- Closes the tail of a tracked robot's hull, IP65. 40 a year.
- Datum: hull centreline (x), height above ground (z), depth from the outer face.
- Side plates 330 apart: M4 at z 44 and 112, depth 5.
- Deck underside at z 140 on foam squeezed to 1.3; M3 at x ±25, depth 7.
- Floor top at z 30; M3 at x ±100, depth 6. Between x ±89 the 2.3 thick floor stops 4.3 short of the outer face, and its edge needs cover.
- Camera at (0, 113): 28 lens, M2.5 at ±33, ±21, window 58 × 36 × 2.
- Handle: M6 at (±57, 66), lifts 175 N.
- Switches at (−93, 110) and (−62, 110), holes 22.3 and 19.2; antenna (58, 112) and vent (125, 105), holes 12.2. Threads are 10 to 11 long, nuts up to 4.
- Corner covers: M4 at (−121, 82), (95, 82).
- Gears at x ±149 to ±163, z 76, 57.5 across, come within 7.25 of the outer face.

The edges decide the thickness. M4 and M3 screws enter them from the sides, deck and floor, so I start from 10 mm 6061 plate, milled on both faces.

The switches cannot live with 10 mm: an 11 mm thread would leave 1 mm for the nut. Bays on the inside thin the wall to 2.5 mm there, which leaves 8.5 and saves weight. Full thickness stays round the camera and the handle screws, and as 12 mm bosses behind the corner covers' blind M4 holes.

The gears would cut 2.75 mm into a flat inner face, so two pockets 4 mm deep leave them 1.25 mm. The window drops into a 2 mm recess outside and is bonded flush.

Below the floor line a 4 mm thick lip runs down to z 25 and covers the floor's edge. On top, a land 1.5 mm wide stops the deck at the right height, so the screws cannot crush the foam.

The model, in build123d:

```python
"""Rear panel. Its outer face lies at y = -250, and depth runs from there toward +y; x and z are the brief's."""

from build123d import *

SHEET = 3.04
CLEAR = {2: 2.4, 2.5: 2.9, 3: 3.4, 4: 4.5, 5: 5.5, 6: 6.6}
SIDES = (-1, 1)


def grid(xs, ys):
    return [(x, y) for x in xs for y in ys]


def both(size, middle=0):
    return (middle - size, middle + size)


HULL_X = 173
SIDE_T = 8
INNER_X = HULL_X - SIDE_T
FLOOR_Z = 30
DECK_Z = 143
GASKET_GAP = 1.3
LAND_W = 1.5
RIM_Z = DECK_Z - SHEET - GASKET_GAP
REAR_Y = -250
REAR_T = 10
FRONT_Y = 241
WEB = 2.5
BLIND = 6.8
LIP_X, LIP_Z, LIP_T = 86, 25, 4
CORNER_X = {-1: 112, 1: 86}  # inner edge of each corner cover
CORNER_POSTS = [(side * (CORNER_X[side] + 9), 82) for side in SIDES]
WALL_SCREWS = grid([REAR_Y + REAR_T / 2], (44, 112)) + grid([FRONT_Y + 8], (44, 112))
RIM_SCREWS = grid(both(168), range(-225, 226, 90))
DECK_SCREWS = RIM_SCREWS + grid(both(25), [REAR_Y + 7])
FLOOR_SCREWS = RIM_SCREWS + grid(both(100), [REAR_Y + 6]) + grid(both(60), [FRONT_Y + 3.5])
WINDOW, WINDOW_Z = (58, 36, 2), 113
REAR_CAMERA_SCREWS = grid(both(33), both(21, WINDOW_Z))
HANDLE_X = 57
HANDLE_Z = 66
SWITCH_AT, RESET_AT, ANTENNA_AT = (-93, 110), (-62, 110), (58, 112)
BREATHER_AT = (125, 105)  # behind the right corner cover
BIG_HOLE, RESET_HOLE, SMALL_HOLE = 22.3, 19.2, 12.2  # IEC 60947-5-1 panel hole; M19 and M12 panel holes
AXLE_Z = 76
TAKE_UP = 4
BASE, CUT = (Align.CENTER, Align.CENTER, Align.MIN), Mode.SUBTRACT


def at_x(x):
    """Sketch plane with coordinates (y, z); it faces +x."""
    return Plane.YZ.offset(x)


def at_y(y):
    """Sketch plane with coordinates (x, z); it faces -y."""
    return Plane.XZ.offset(-y)


def at_z(z):
    return Plane.XY.offset(z)


def mirrored(half):
    """A whole outline from its half at positive first coordinates."""
    return [*half, *((-x, *rest) for x, *rest in reversed(half))]


def outline(corners, mode=Mode.ADD):
    """A polygon in the open sketch; a third number rounds that corner."""
    area = sum(a[0] * b[1] - b[0] * a[1] for a, b in zip(corners, [*corners[1:], corners[0]]))
    face = Face(Wire.make_polygon([c[:2] for c in (corners if area > 0 else corners[::-1])]))
    for x, y, radius in (c for c in corners if len(c) == 3 and c[2]):
        face = face.fillet_2d(radius, [face.vertices().sort_by_distance((x, y, 0))[0]])
    add(face, mode=mode)


def panel(xs, ys, radius=0, mode=Mode.ADD):
    """A rectangle in the open sketch, from its limits."""
    outline([(xs[0], ys[0], radius), (xs[1], ys[0], radius), (xs[1], ys[1], radius), (xs[0], ys[1], radius)], mode)


def block(xs, ys, zs, mode=Mode.ADD):
    with Locations((min(xs), min(ys), min(zs))):
        Box(*(abs(b - a) for a, b in (xs, ys, zs)), align=Align.MIN, mode=mode)


def seats(plane, spots, way=1):
    """Places on a plane whose z is its normal, or with way -1 the opposite."""
    return [plane.location * Pos(*spot) * Rot(0 if way > 0 else 180, 0, 0) for spot in spots]


def posts(plane, spots, diameter, length, mode=Mode.ADD):
    """Cylinders that start on a plane; length counts along its normal."""
    with Locations(*seats(plane, spots, length)):
        Cylinder(diameter / 2, abs(length), align=BASE, mode=mode)


def holes(plane, spots, diameter, depth, sink=0):
    """Holes that start on a plane; sink is the diameter of a 90 degree countersink or lead-in."""
    posts(plane, spots, diameter, depth, CUT)
    if sink:
        with Locations(*seats(plane, spots, depth)):
            Cone(sink / 2, diameter / 2, (sink - diameter) / 2, align=BASE, mode=CUT)


def deck_land(half):
    outline(mirrored([(half, RIM_Z), (half - 8, RIM_Z + GASKET_GAP)]))


outside, inside = at_y(REAR_Y), at_y(REAR_Y + REAR_T)
with BuildPart() as rear:
    with BuildSketch(outside):
        outline(mirrored([(LIP_X - 3, LIP_Z, 2), (LIP_X, FLOOR_Z, 3.5), (INNER_X, FLOOR_Z), (INNER_X, RIM_Z)]))
    extrude(amount=-REAR_T)
    with BuildSketch(outside):
        deck_land(INNER_X - 1)
    extrude(amount=-LAND_W)
    block(both(INNER_X), (REAR_Y + LIP_T, 0), (0, FLOOR_Z), CUT)
    with BuildSketch(inside):  # room for the track gears when the belts are drawn tight
        for side in SIDES:
            panel((side * 145, side * INNER_X), both(16, AXLE_Z))
    extrude(amount=TAKE_UP, mode=CUT)
    with BuildSketch(inside):  # bays round the handle and camera pads
        for side in SIDES:
            outline([(side * x, z, 6) for x, z in ((68, 41), (151, 41), (151, 132), (40, 132), (40, 78), (68, 78))])
        panel(both(46), (37, 72), 6)
        with Locations(*CORNER_POSTS):
            Circle(6, mode=CUT)
    extrude(amount=REAR_T - WEB, mode=CUT)
    with BuildSketch(outside):
        panel(both(WINDOW[0] / 2 + 0.5), both(WINDOW[1] / 2 + 0.5, WINDOW_Z), 3.5)
    extrude(amount=-WINDOW[2], mode=CUT)
    holes(outside, [(0, WINDOW_Z)], 29, -REAR_T)
    holes(outside, REAR_CAMERA_SCREWS, CLEAR[2.5], -REAR_T)
    holes(outside, grid(both(HANDLE_X), [HANDLE_Z]), CLEAR[6], -REAR_T)
    holes(outside, [SWITCH_AT], BIG_HOLE, -REAR_T)
    holes(outside, [RESET_AT], RESET_HOLE, -REAR_T)
    holes(outside, [ANTENNA_AT, BREATHER_AT], SMALL_HOLE, -REAR_T)
    holes(outside, CORNER_POSTS, 4, -BLIND - 0.5)
    for side in SIDES:
        holes(at_x(side * INNER_X), WALL_SCREWS[:2], 4, -side * 11)
    holes(at_z(RIM_Z), DECK_SCREWS[-2:], 3, -9)
    holes(at_z(FLOOR_Z), FLOOR_SCREWS[-4:-2], 3, 8)

result = rear.part
```
